Two rollers steady a slewing arm against its 130 mm column. Design the plate that carries them.

Take the column's axis as datum, with x outward under the arm:
- The axles' 18 mm shanks stand at x = 65.4 mm, 63.3 mm to each side. They are eccentric by 1.5 mm and are turned to set the rollers.
- A hexagon collar, 30 mm across flats, sits on top of the plate; an M16 nut pulls from below.
- A 40 mm square tube is welded on top, centred at x = 96 mm.
- Each roller pushes outward with 5.3 kN, 18.5 mm above the plate's top.

The plate moves round the column and mustn't touch it. Stay within 150 mm of the axis; below there is room. 300 a year, painted.

The rollers sit above the plate, so they try to tip their lobes as well as push them. With 15 mm thickness the lever to mid-plate is 26 mm, which makes 5.3 × 26 = 138 N m on each side. Where a lobe joins the middle, the plate is about 48 mm wide. Tipping mostly twists it there, with about 46 MPa of shear; with the push in the plate's plane it sees about 100 MPa in all.

A flat S235 blank from the laser needs no tooling. Its inner edge is an arc of 71 mm radius, 6 mm clear of the column. The lobes reach at least 20 mm from the rollers' axes all round, so that the collars, 17.3 mm to their corners, rest fully. The back ends at x = 122 mm, 6 mm beyond the tube, and leaves a ledge for the weld.

The two 18 mm holes are reamed after welding, because heat would move them, and the shanks must turn without play.

The model, in CadQuery:

```python
"""Roller plate."""

import math
import cadquery as cq

COLUMN_D = 130
ROLLER_D = 52
ROLLER_ANGLE = 45
ROLLER_PLATE_T = 15
ROLLER_LOBE = 22
ROLLER_PLATE_GAP = 6
AXLE_SHANK = 18
AXLE_OFFSET = 1.5  # the shank is eccentric, so that each roller can be set onto the column
ROLLER_ORBIT = (COLUMN_D + ROLLER_D) / 2
STRUT, STRUT_X = 40, 96


def sin(degrees):
    return math.sin(math.radians(degrees))


def cos(degrees):
    return math.cos(math.radians(degrees))


ROLLER_PLACES = [(ROLLER_ORBIT * cos(ROLLER_ANGLE), side * ROLLER_ORBIT * sin(ROLLER_ANGLE)) for side in (-1, 1)]
SHANK_PLACES = [(x + AXLE_OFFSET * sin(ROLLER_ANGLE), y - math.copysign(AXLE_OFFSET * cos(ROLLER_ANGLE), y)) for x, y in ROLLER_PLACES]  # at mid setting

x, y = ROLLER_PLACES[1]
back, land = STRUT_X + STRUT / 2 + 6, STRUT / 2 + 8
outline = [
    (x - ROLLER_LOBE, -y - ROLLER_LOBE),
    (x + ROLLER_LOBE, -y - ROLLER_LOBE),
    (back, -land),
    (back, land),
    (x + ROLLER_LOBE, y + ROLLER_LOBE),
    (x - ROLLER_LOBE, y + ROLLER_LOBE),
]
plate = cq.Workplane("XY").polyline(outline).close().extrude(ROLLER_PLATE_T).edges("|Z").fillet(ROLLER_LOBE)
column = cq.Workplane("XY").circle(COLUMN_D / 2 + ROLLER_PLATE_GAP).extrude(ROLLER_PLATE_T)
shanks = cq.Workplane("XY").pushPoints(SHANK_PLACES).circle(AXLE_SHANK / 2).extrude(ROLLER_PLATE_T)

result = plate.cut(column).cut(shanks)
```
